- Job: one of two rings in which an X-ray tube head rolls. The other ring locates the pair lengthwise; this one must tolerate 2 mm of misplacement either way.
- Datum: the end face where the tube enters, Z along the tube.
- Three ball bearings, 22 mm outside and 7 mm wide, run on a 274 mm circle from Z 6 to 13.
- A fixed steel ring with a 264 mm bore surrounds the part from Z 18 to 26.
- A clamp is fixed against the far face at Z 33, and three tie rods against the near one. All use M5 screws on a 121.5 mm radius, at 300, 0 and 60 degrees.
- A switch flag needs an M5 fixing on the near face, same radius, at 269 degrees.
- The tube is 220 mm in diameter.
- Load: up to 450 N, slow turning, dust. 40 a year.

The bearings want a true 274 mm track, and the fixed ring wants less than 264 mm, so the part is a stepped ring. It is turned from thick aluminium tube, with track and bore cut in one chucking so that they run true to each other.

The track has no flanges. It runs from the near face to 15 mm, 2 mm past the bearings, which gives the float. It also ends 3 mm short of the fixed ring. Beyond it the neck is 260 mm, 2 mm clear all round.

The 226 mm bore leaves 3 mm round the tube, and a 2.5 mm chamfer at the near end guides it in. The neck's wall is 17 mm, and the screw circle runs down its middle.

With 450 N on the lower two bearings, at 32 degrees to each side, each presses with about 265 N. Hard anodising protects the track from wear and grit.

The part in CadQuery (millimetres):

```python
"""Plain carrier."""

import math
import cadquery as cq


def polar(radius, angle, centre=(0, 0)):
    return centre[0] + radius * math.cos(math.radians(angle)), centre[1] + radius * math.sin(math.radians(angle))


def circle_of(radius, angles):
    return [polar(radius, angle) for angle in angles]


PITCH = {3: 0.5, 4: 0.7, 5: 0.8, 6: 1, 8: 1.25, 12: 1.75}
CLEAR = {3: 3.4, 4: 4.5, 5: 5.5, 6: 6.6, 8: 9}
LEAD_IN = 0.5
SWITCH_AT = 95
ROLLER_W = 7
ROLLER_Z = 6
TRACK_D = 274
CARRIER_NECK_D = 260
CARRIER_BORE = 226
CARRIER_LONG = 33
CARRIER_FLOAT = 2  # the other ring's groove alone locates the pair; this ring's track has no flanges, and may lie so far to either side
PLAIN_TRACK = ROLLER_Z + ROLLER_W + CARRIER_FLOAT
CARRIER_SCREW_R = 121.5
CARRIER_THREAD = 12
CLAMP_ANGLES = (300, 0, 60)
ROLL_SWITCH_WAY = 174
FLAG_ANGLES = (ROLL_SWITCH_WAY - SWITCH_AT, ROLL_SWITCH_WAY + SWITCH_AT)
BORE_LEAD = 2.5


def blind_thread(d, depth, at):
    """The room of a tapped hole: the thread, and the core drill three pitches further."""
    thread = cq.Workplane("XY", origin=at).circle(d / 2).extrude(depth)
    core = cq.Workplane("XY", origin=at).circle((d - PITCH[d]) / 2).extrude(depth + 3 * PITCH[d])
    return thread.union(core)


flag_angle = FLAG_ANGLES[1]

track_r, neck_r, bore_r = TRACK_D / 2, CARRIER_NECK_D / 2, CARRIER_BORE / 2
ring = (
    cq.Workplane("XZ")
    .polyline([
        (track_r - LEAD_IN, 0),
        (track_r, LEAD_IN),
        (track_r, PLAIN_TRACK - LEAD_IN),
        (track_r - LEAD_IN, PLAIN_TRACK),
        (neck_r, PLAIN_TRACK),
        (neck_r, CARRIER_LONG - LEAD_IN),
        (neck_r - LEAD_IN, CARRIER_LONG),
        (bore_r + LEAD_IN, CARRIER_LONG),
        (bore_r, CARRIER_LONG - LEAD_IN),
        (bore_r, BORE_LEAD),
        (bore_r + BORE_LEAD, 0),
    ])
    .close()
    .revolve(360, (0, 0, 0), (0, 1, 0))
)

clamp_holes = (
    cq.Workplane("XY")
    .pushPoints(circle_of(CARRIER_SCREW_R, CLAMP_ANGLES))
    .circle(CLEAR[5] / 2)
    .extrude(CARRIER_LONG)
)

result = ring.cut(clamp_holes).cut(blind_thread(5, CARRIER_THREAD, (*polar(CARRIER_SCREW_R, flag_angle), 0)))
```
